A pool robot needs the front half of its canopy. This part also passes the lifting load from the hand-grip deck to the tub. Datum: floor midway between the wheels, x rearward, z up, mm.

- Outside: 296 wide at z 186, 268 at z 228; roof radius 215 about x −8, z 49.
- Tub: meets on an arc of radius 550, highest at x −25, z 182.5. Screws rise at x −116, y ±70, z 184 and x −30, y ±133, z 206.
- Deck: slides in from behind, 184 wide, front at x −70. It pushes up with 150 N on seats at z 234.5: x −68, y ±92; x −38 and 10, y ±107. Its hand grip, 104 wide with its floor at z 215, reaches on to x −82 and is open in front.
- A flush top skin, 250 wide, starts at x −93. Its 6.5 mm bosses stand over those seats.
- Rear lid: begins 3.4 behind x 11 at the sides.
- Panel at z 220: switch shaft 8, x −96, y −22; lamp and socket, flanges 14, x −94.5, y 3 and 24. The socket's cap, 15 across, has a tail 3 thick at x −94.5, y 38.5.
- Sun, chlorine; 20,000 yearly.

The deck pushes up from below, so I let it bear on the undersides of six wells. The lift then acts as pressure, 25 N a seat on average, and does not hang on the deck's screws. Webs 1.8 mm thick tie the wells to the skin. The load leaves through four bosses to the tub, 38 N each on average.

The part is moulded in ASA, which stands sun better than ABS, with 2.5 mm walls.

- The area under the top skin is sunk by one wall thickness, with 0.3 mm play at the edge, so the skin lies flush. The skin's bosses drop into the wells.
- Switch, lamp and socket share one pocket, 22 by 88 mm at its floor. Two small blocks on that floor stop the switch 90° apart.
- Behind the pocket, a ribbed wall closes the front of the hand grip.
- Along the rear edge, lips run under the skirts of the lid.

The part in CadQuery (millimetres):

```python
"""Front cover."""

import math
import cadquery as cq

DRAFT = 0.6
COVER_WALL = 2.5
PLAY = 0.3
PILOT, BOSS, CLEAR = 2.3, 6.5, 3.3  # ST2.9 screws
SKIN = [(60, -162, 168, 154.0), (102, -156, 165, 153.4), (144, -144, 159.6, 152.2), (186, -127, 153.5, 148), (228, -105, 146, 134), (270, -79, 137.5, 107)]
CORNER_R, SHOULDER_R = 32, 12
CROWN_X, CROWN_Z, CROWN_R, CROWN_DROP, CROWN_HALF = -8, 49, 215, 20, 170
RIM_X, RIM_TOP, RIM_R = -25, 182.5, 550
SEAM, SEAM_GAP = [(29, 100), (11, 130)], 3.4  # x, y of the joint between cover and lid, set back beside the deck for the lid to clear
COVER_LIP_Z, LIP_Y, COVER_FRONT = (190, 224), 113, -132.3
TOP_X, TOP_HALF, TOP_R = -93, 125, 20
KNEE_Z = 212
COVER_SCREWS = [(-116, 70, 184), (-30, 133, 206)]  # x, y, seat
PANEL_X, PANEL_HALF, PANEL_Z = (-107, -85), 44, 220
KNOB = (-96, -22)
KNOB_D = 18
KNOB_SHAFT = 8
KNOB_TURN = 90
PORT = (-94.5, 24)
LAMP = (-94.5, 3)
PORT_FLANGE = (14, 3)
TETHER = (14.5, 3)
DECK_Z, DECK_BASE, DECK_X, DECK_HALF, DECK_R = 243, 228, (-70, 54), 92, (32, 52)
FLARE_ANGLE = 30
GRIP_DEPTH = 28
GRIP_RIB_Y = 22
FINGER_HALF = 52
WING_Y = 113.5
POCKET_Y = (95.8, 98.2)
DECK_SCREWS, DECK_SEAT = [(-68, 92), (-38, 107), (10, 107)], 234.5
FAR = 400


def slope(angle):
    return math.tan(math.radians(angle))


def slab(x0, x1, y0, y1, z0, z1):
    return cq.Workplane("XY", origin=(x0, y0, z0)).box(x1 - x0, y1 - y0, z1 - z0, centered=False)


def outline(x0, x1, y0, y1, r, z, grow=0.0):
    """A rectangle with round corners at height z; r may be (front, rear)."""
    x0, x1, y0, y1 = x0 - grow, x1 + grow, y0 - grow, y1 + grow
    if not r:
        return cq.Wire.makePolygon([(x0, y0, z), (x1, y0, z), (x1, y1, z), (x0, y1, z)], close=True)
    front, rear = (v + grow for v in (r if isinstance(r, tuple) else (r, r)))
    a, b = (v * (1 - math.sqrt(0.5)) for v in (front, rear))
    return (
        cq.Workplane("XY", origin=(0, 0, z))
        .moveTo(x1 - rear, y0)
        .threePointArc((x1 - b, y0 + b), (x1, y0 + rear))
        .lineTo(x1, y1 - rear)
        .threePointArc((x1 - b, y1 - b), (x1 - rear, y1))
        .lineTo(x0 + front, y1)
        .threePointArc((x0 + a, y1 - a), (x0, y1 - front))
        .lineTo(x0, y0 + front)
        .threePointArc((x0 + a, y0 + a), (x0 + front, y0))
        .close()
        .val()
    )


def drafted(x0, x1, y0, y1, z0, z1, r=0, draft=DRAFT, grow=0.0):
    """A block of these sizes at z0 that narrows toward z1; a negative draft widens it."""
    ends = [outline(x0, x1, y0, y1, r, z0, grow), outline(x0, x1, y0, y1, r, z1, grow - abs(z1 - z0) * slope(draft))]
    return cq.Workplane(obj=cq.Solid.makeLoft(ends, True))


def turned(at, profile):
    """A solid of revolution from (radius, height)."""
    return cq.Workplane("XZ", origin=at).polyline(profile).close().revolve(360, (0, 0), (0, 1))


def peg(at, d, length):
    """A round pin, d across at its foot, that widens upward."""
    return turned(at, [(0, 0), (d / 2, 0), (d / 2 + length * slope(DRAFT), length), (0, length)])


def pilot(at, depth, d=PILOT, lead=0.3):
    """The cored hole of a thread-forming screw, with a lead-in chamfer at its mouth."""
    return turned(at, [(0, 0), (d / 2 + lead, 0), (d / 2, lead), (d / 2 - depth * slope(DRAFT), depth), (0, depth)])


def paired(*features):
    """Features of the right side with their twins on the left."""
    right = [feature.val() for feature in features]
    return cq.Workplane("XY").newObject(right + [shape.mirror("XZ") for shape in right])


def flanks(inset=0.0):
    """The walls of the body, all round."""
    sections = []
    for k, (z, front, rear, half) in enumerate(SKIN):
        below, above = SKIN[max(k - 1, 0)], SKIN[min(k + 1, len(SKIN) - 1)]
        a, b, c = (inset * math.hypot(1, (above[i] - below[i]) / (above[0] - below[0])) for i in (1, 2, 3))
        sections.append(outline(front + a, rear - b, c - half, half - c, CORNER_R - inset, z))
    return cq.Workplane(obj=cq.Solid.makeLoft(sections))


def crown(inset=0.0):
    """The barrel that roofs the body."""
    top, edge = CROWN_R - inset, CROWN_R - CROWN_DROP - inset
    return (
        cq.Workplane("YZ", origin=(CROWN_X, 0, CROWN_Z))
        .moveTo(-CROWN_HALF, 0)
        .lineTo(-CROWN_HALF, edge)
        .threePointArc((0, top), (CROWN_HALF, edge))
        .lineTo(CROWN_HALF, 0)
        .close()
        .revolve(200, (0, 0), (1, 0))
        .rotate((CROWN_X, 0, CROWN_Z), (CROWN_X, 1, CROWN_Z), -100)
    )


def canopy(inset=0.0):
    """Walls and roof with the blend of the shoulder between them."""
    return flanks(inset).intersect(crown(inset)).solids().faces(">Z").edges().fillet(SHOULDER_R - inset)


def under_rim():
    """All that lies below the arc on which tub and canopy meet."""
    return cq.Workplane("XZ", origin=(RIM_X, FAR, RIM_TOP - RIM_R)).circle(RIM_R).extrude(2 * FAR)


def behind_seam(gap=0.0):
    """All that lies on the lid's side of the joint with the front cover."""
    right = [(x + gap, y) for x, y in SEAM] + [(SEAM[-1][0] + gap, FAR), (FAR, FAR)]
    return cq.Workplane("XY").polyline(right + [(x, -y) for x, y in right[::-1]]).close().extrude(FAR)


def dish(grow=0.0):
    """The flared wall in front of the deck, open to the rear."""
    foot = DECK_Z - COVER_WALL
    return drafted(DECK_X[0], FAR, -DECK_HALF, DECK_HALF, foot, foot + 30, DECK_R, -FLARE_ANGLE, grow)


def switch_panel(grow=0.0):
    """The pocket for knob and charging socket."""
    return drafted(*PANEL_X, -PANEL_HALF, PANEL_HALF, PANEL_Z - grow, 262, 10, -2, grow)


def top_plan(grow=0.0):
    """The outline of the top cover."""
    return drafted(TOP_X, FAR, -TOP_HALF, TOP_HALF, 210, 270, TOP_R, -DRAFT, grow)


def top_wells():
    """The bosses of the top cover stand in wells of the front cover, on the screws of the deck."""
    profile = [(0, 0), (CLEAR / 2, 0), (CLEAR / 2, COVER_WALL), (BOSS / 2 + PLAY, COVER_WALL), (BOSS / 2 + 2 * PLAY, 25), (0, 25)]
    return paired(*(turned((x, y, DECK_SEAT), profile) for x, y in DECK_SCREWS))


def before_grip():
    """All that lies in front of the rear face of the wall that closes the hand grip, the wall included."""
    face = lambda z: PANEL_X[1] + COVER_WALL + (z - PANEL_Z) * slope(2) + 0.2
    points = [(-FAR, 200), (face(200), 200), (face(270), 270), (-FAR, 270)]
    return cq.Workplane("XZ", origin=(0, FAR, 0)).polyline(points).close().extrude(2 * FAR)


def seam_band(front, rear):
    """A strip along the slanting part of the joint, above the lip."""
    return behind_seam(front).cut(behind_seam(rear)).intersect(slab(-FAR, FAR, LIP_Y, FAR, COVER_LIP_Z[1], FAR))


inside, within, lining = canopy(COVER_WALL), canopy(COVER_WALL / 2), canopy(3)
low = DECK_Z - GRIP_DEPTH - COVER_WALL

cover = canopy().cut(behind_seam())
cover = cover.cut(inside.cut(top_plan(COVER_WALL)).cut(switch_panel(COVER_WALL)))

# lips that the skirts of the lid shut over
x = SEAM[-1][0]
cover = cover.union(paired(
    within.intersect(slab(x - 3, x, SEAM[-1][1], FAR, 170, FAR)),
    lining.intersect(slab(x, x + 9, 100, FAR, *COVER_LIP_Z)),
))
cover = cover.union(paired(
    within.intersect(seam_band(-2.5, 0)),
    lining.intersect(seam_band(-0.5, SEAM_GAP + 1)),
))
cover = cover.cut(canopy(2 * COVER_WALL).cut(switch_panel(COVER_WALL)))

# the ribbed wall that closes the hand grip
half = FINGER_HALF + 2 * COVER_WALL
cover = cover.union(drafted(PANEL_X[1], DECK_X[0], -half, half, low, 260, draft=-DRAFT).intersect(before_grip()).intersect(within))
rib = drafted(PANEL_X[1] + 1, PANEL_X[1] + 7, GRIP_RIB_Y - 0.7, GRIP_RIB_Y + 0.7, low + COVER_WALL + 0.5, 260, draft=-DRAFT)
cover = cover.union(paired(rib.intersect(within)))

# bosses for the tub and wells for the deck, with the webs that carry the weight of the robot
for x, y, z in COVER_SCREWS:
    cover = cover.union(paired(peg((x, y, z), BOSS, 60).intersect(within)))
    cover = cover.cut(paired(pilot((x, y, z), 22).intersect(inside)))
(front, inner), (middle, y), (rear, _) = DECK_SCREWS
webs = [
    (middle, rear, y - 0.9, y + 0.9),
    (middle - 0.9, middle + 0.9, y, FAR),
    (front - 0.9, front + 0.9, inner, FAR),
    (-FAR, front, inner - 0.9, inner + 0.9),
]
cover = cover.union(paired(*(drafted(*web, DECK_SEAT + 1, 270, draft=-DRAFT).intersect(within) for web in webs)))
bar = WING_Y - DECK_SCREWS[-1][1]  # from a deck screw to the outer end of its hollow bar
cover = cover.union(paired(*(
    drafted(x - 0.8, x + 0.8, y + bar + 2, FAR, KNEE_Z, 270, draft=-DRAFT).intersect(within) for x, y in DECK_SCREWS[:2]
)))
cover = cover.union(paired(*(peg((x, y, DECK_SEAT), BOSS + 4.8, 25).intersect(within) for x, y in DECK_SCREWS)))

# recess for the top cover
cover = cover.cut(top_plan(PLAY).cut(inside))

# the rim, the switch panel, the opening that the deck slides into from the rear, the wells and the flat front
openings = (
    cq.Workplane("XY")
    .add(under_rim())
    .add(switch_panel())
    .add(dish(0.4))
    .add(slab(0, FAR, -POCKET_Y[1] - 0.4, POCKET_Y[1] + 0.4, DECK_BASE, FAR))
    .add(top_wells())
    .add(slab(-FAR, COVER_FRONT, -FAR, FAR, 0, FAR))
)
cover = cover.cut(openings)

# stops of the knob, and holes for it, the lamp, the socket and the tail of its cap
for a, y in ((45, -2.5), (45 + KNOB_TURN, 2.5)):
    stop = drafted(KNOB_D / 2 + 0.6, KNOB_D / 2 + 3, y - 1, y + 1, PANEL_Z - 1, PANEL_Z + 4)
    cover = cover.union(stop.rotate((0, 0, 0), (0, 0, 1), a).translate((*KNOB, 0)))
for at, d in (
    (KNOB, KNOB_SHAFT + 0.4),
    (LAMP, PORT_FLANGE[0] + 1),
    (PORT, PORT_FLANGE[0] + 3),
    ((PORT[0], PORT[1] + TETHER[0]), TETHER[1] + 0.4),
):
    cover = cover.cut(cq.Workplane("XY", origin=(*at, PANEL_Z - COVER_WALL)).circle(d / 2).extrude(COVER_WALL))

result = cover
```
